- One of two toothed discs that together drive a plastic link track on a robot. The other disc has its teeth in line with this one.
- Datum: the disc's axis.
- Drive: a 14 mm round hub with two flats 12 mm apart passes through the disc.
- The discs are joined by three hexagon posts, threaded M3, at 12.5 mm radius and 120 degrees apart.
- Track: 9.55 mm from pin to pin under pull. Each link has a window 3 mm wide for the disc, whose ends are arcs of 3.1 mm radius about the link's two pin holes. These are 9.45 mm apart; the hinge's play makes up the rest. The link's inner face is 1.6 mm inside the line of the pins.
- The track wraps the sprocket by only 37 degrees.
- Motor: 150 rpm, 0.5 N m rated, 1.7 N m peak. The track must run at 0.3 m/s or more and pull at least 20 N at rated torque.
- Grit, no lubricant. 4,000 a year.

Speed and pull bracket the tooth count. At 150 rpm, 0.3 m/s needs 13 teeth, and 20 N from 0.5 N m allows 16 at most. I take 15, a multiple of three, so the two discs' teeth line up whichever post holes meet.

With so little wrap, one or two teeth of each disc carry everything, and a sloping flank would lift the link off. Below the line of the pins each flank is therefore an arc that seats the window's end. Above it, the flank follows the arc on which that end swings out. The play is 0.15 mm at one end of the window but only 0.05 mm at the other, where the pull draws the pin 0.1 mm off its hole's centre: on the line of the pins, a 3.05 mm tooth stands in a 3.25 mm window. The teeth are 3.6 mm deep on a 49 mm outside diameter.

The disc is 2 mm 5052-H32, which leaves 0.5 mm each side in the window. Laser cutting makes teeth, bore and windows in one pass without a die; tumbling takes off the burr and anodising hardens the flanks against grit. The bore copies the hub's flats with 0.25 mm of play. Three segment windows lighten the disc between the post holes.

The model, in FreeCAD:

```python
"""Inner sprocket disc."""

import math
import FreeCAD as App
import Part
from FreeCAD import Vector

DISC_T = 2
M3_CLOSE = 3.2
M5_CLEAR = 5.5
TEETH, TOOTH_PITCH, SPROCKET_D = 15, 9.55, 49
TOOTH_PLAY, TOOTH_R, ROOT_R = 0.15, 0.9, 0.5    # on each flank; radii at the tip and the root
PITCH_R = TOOTH_PITCH / 2 / math.sin(math.pi / TEETH)
SPROCKET_POST_R, SPROCKET_WINDOW_R, SPROCKET_CHORD, SPROCKET_CORNER = 12.5, 17.5, 10, 1.5
COUPLING_D = 14
COUPLING_AF = 12
KEY_PLAY = 0.25
KNUCKLE_R = 1.6
DRIVE_R = 3.1                               # the windows' ends are arcs about the pins, so that they mesh like the rollers of a chain
ROOT_D = 2 * (PITCH_R * math.cos(math.pi / TEETH) - KNUCKLE_R)

ORIGIN, Z_AXIS = Vector(0, 0, 0), Vector(0, 0, 1)


def arc(centre, start, end):
    """The shorter arc about centre from start to end."""
    middle = start + end - centre * 2
    middle.normalize()
    return Part.Arc(start, centre + middle * start.distanceToPoint(centre), end).toShape()


def tooth_sketch():
    """One tooth along +x. Below the line of the pins each flank is the seat of a window's end; above it, the arc on which that end
    swings out about the other pin. A flank so steep pushes along the link, and needs no pull from the slack run to stay in mesh."""
    pin_x, seat = PITCH_R * math.cos(math.pi / TEETH), DRIVE_R + TOOTH_PLAY
    swing = TOOTH_PITCH - seat

    # centres of the fillets at the root and the tip
    root_r = ROOT_D / 2 + ROOT_R
    root_angle = math.pi / TEETH - math.acos(
        (PITCH_R**2 + root_r**2 - (seat - ROOT_R)**2) / (2 * PITCH_R * root_r))
    tip_x = SPROCKET_D / 2 - TOOTH_R
    tip_y = math.sqrt((swing - TOOTH_R)**2 - (tip_x - pin_x)**2) - TOOTH_PITCH / 2

    flanks = []
    for side in (-1, 1):
        pin = Vector(pin_x, side * TOOTH_PITCH / 2, 0)
        other_pin = Vector(pin_x, -side * TOOTH_PITCH / 2, 0)
        root = Vector(root_r * math.cos(root_angle), side * root_r * math.sin(root_angle), 0)
        tip = Vector(tip_x, side * tip_y, 0)
        root_end = root * (ROOT_D / 2 / root_r)
        seat_start = pin + (root - pin) * (seat / (seat - ROOT_R))
        seat_end = Vector(pin_x, side * (TOOTH_PITCH / 2 - seat), 0)
        flank_end = other_pin + (tip - other_pin) * (swing / (swing - TOOTH_R))
        flanks.append([
            arc(root, root_end, seat_start),
            arc(pin, seat_start, seat_end),
            arc(other_pin, seat_end, flank_end),
            arc(tip, flank_end, tip + Vector(TOOTH_R, 0, 0)),
        ])
    tip_flat = Part.LineSegment(Vector(SPROCKET_D / 2, -tip_y, 0), Vector(SPROCKET_D / 2, tip_y, 0)).toShape()

    # the root circle, up to the next tooth
    next_angle = 2 * math.pi / TEETH - root_angle
    root_arc = arc(
        ORIGIN,
        Vector(math.cos(root_angle), math.sin(root_angle), 0) * (ROOT_D / 2),
        Vector(math.cos(next_angle), math.sin(next_angle), 0) * (ROOT_D / 2))
    return flanks[0] + [tip_flat] + flanks[1][::-1] + [root_arc]


def sprocket_sketch(inner):
    """Toothed disc with three segment windows; the inner one is keyed on the coupling's flats."""
    corner_x = SPROCKET_CHORD + SPROCKET_CORNER
    corner_r = SPROCKET_WINDOW_R - SPROCKET_CORNER
    corner_y = math.sqrt(corner_r**2 - corner_x**2)
    low, high = Vector(corner_x, -corner_y, 0), Vector(corner_x, corner_y, 0)
    low_chord, high_chord = Vector(SPROCKET_CHORD, -corner_y, 0), Vector(SPROCKET_CHORD, corner_y, 0)
    low_rim, high_rim = low * (SPROCKET_WINDOW_R / corner_r), high * (SPROCKET_WINDOW_R / corner_r)
    window = Part.Wire([
        arc(low, low_chord, low_rim),
        arc(ORIGIN, low_rim, high_rim),
        arc(high, high_rim, high_chord),
        Part.LineSegment(high_chord, low_chord).toShape(),
    ])

    bore_r = (COUPLING_D + KEY_PLAY if inner else M5_CLEAR) / 2
    if inner:
        x = (COUPLING_AF + KEY_PLAY) / 2
        y = math.sqrt(bore_r**2 - x**2)
        a, b, c, d = Vector(x, -y, 0), Vector(x, y, 0), Vector(-x, y, 0), Vector(-x, -y, 0)
        bore = Part.Wire([
            Part.LineSegment(a, b).toShape(),
            arc(ORIGIN, b, c),
            Part.LineSegment(c, d).toShape(),
            arc(ORIGIN, d, a),
        ])
    else:
        bore = Part.Wire([Part.makeCircle(bore_r)])

    tooth = tooth_sketch()
    wires = [Part.Wire([e.rotated(ORIGIN, Z_AXIS, i * 360 / TEETH) for i in range(TEETH) for e in tooth])]
    post = Part.Wire([Part.makeCircle(M3_CLOSE / 2, Vector(SPROCKET_POST_R, 0, 0))])
    for i in range(3):
        wires.append(window.rotated(ORIGIN, Z_AXIS, 60 + i * 120))
        wires.append(post.rotated(ORIGIN, Z_AXIS, i * 120))
    wires.append(bore)
    return Part.makeFace(wires, "Part::FaceMakerBullseye")


disc = sprocket_sketch(inner=True).extrude(Vector(0, 0, DISC_T))

result = disc
Part.show(result)
```
